An AC relay magnet on 50 or 60 Hz loses its pull twice a cycle and would hum. We need a piece that delays the flux in the larger part of its pole face.

The steel pole is 7.0 in diameter. A straight slot crosses it, 2.5 wide and 1.5 deep, with its centreline 1.2 off the pole's axis. The armature closes flat on the pole face, so nothing may stand above it. The bobbin's cheek lies 0.6 below the slot's floor. Sideways there is room to 8 mm from the axis.

The piece shakes at twice the mains frequency, at about 110 °C, and must stay tight for life. Quantity: 1,000,000 a year.

Delaying flux takes a closed turn of low resistance round that part of the pole. I blank it from 1.2 copper ETP strip, with the eye pierced first, so the turn has no joint.

A straight bar 2.4 wide lies in the 2.5 slot. The rest is an arc round the larger part of the pole, with an eye of 3.6 radius that clears the steel by 0.1. The arc is 1.9 wide. With about 14 mm through 2.3 mm² and 9 mm through 2.9 mm², the turn has about 0.16 milliohm when cold.

On the slot's floor the ring's top is 0.3 below the pole face. That keeps it off the armature and leaves steel above it, which can be peened over the bar to hold it. The two outer corners are rounded by 0.6.

CAD program (OpenSCAD, mm):

```openscad
// Shading ring.

$fn = 96;

PLAY = 0.1;
POLE_D = 7.0;
RING_W = 2.0;
RING_T = 1.2;
SLOT_AT = 1.2;
SLOT_W = 2.5;
CORNER_R = 0.6;

// A rectangle, by its edges.
module span(u0, u1, v0, v1) {
    translate([u0, v0])
        square([u1 - u0, v1 - v0]);
}

module turn() {
    offset(r = CORNER_R) offset(delta = -CORNER_R)
        difference() {
            circle(r = POLE_D / 2 + RING_W);
            span(-POLE_D, POLE_D, SLOT_AT + (SLOT_W - PLAY) / 2, POLE_D);
        }
}

module opening() {
    difference() {
        circle(r = POLE_D / 2 + PLAY);
        span(-POLE_D, POLE_D, SLOT_AT - (SLOT_W - PLAY) / 2, POLE_D);
    }
}

// one closed turn round the larger part of the pole face, which lies towards -y
linear_extrude(height = RING_T)
    difference() {
        turn();
        opening();
    }
```
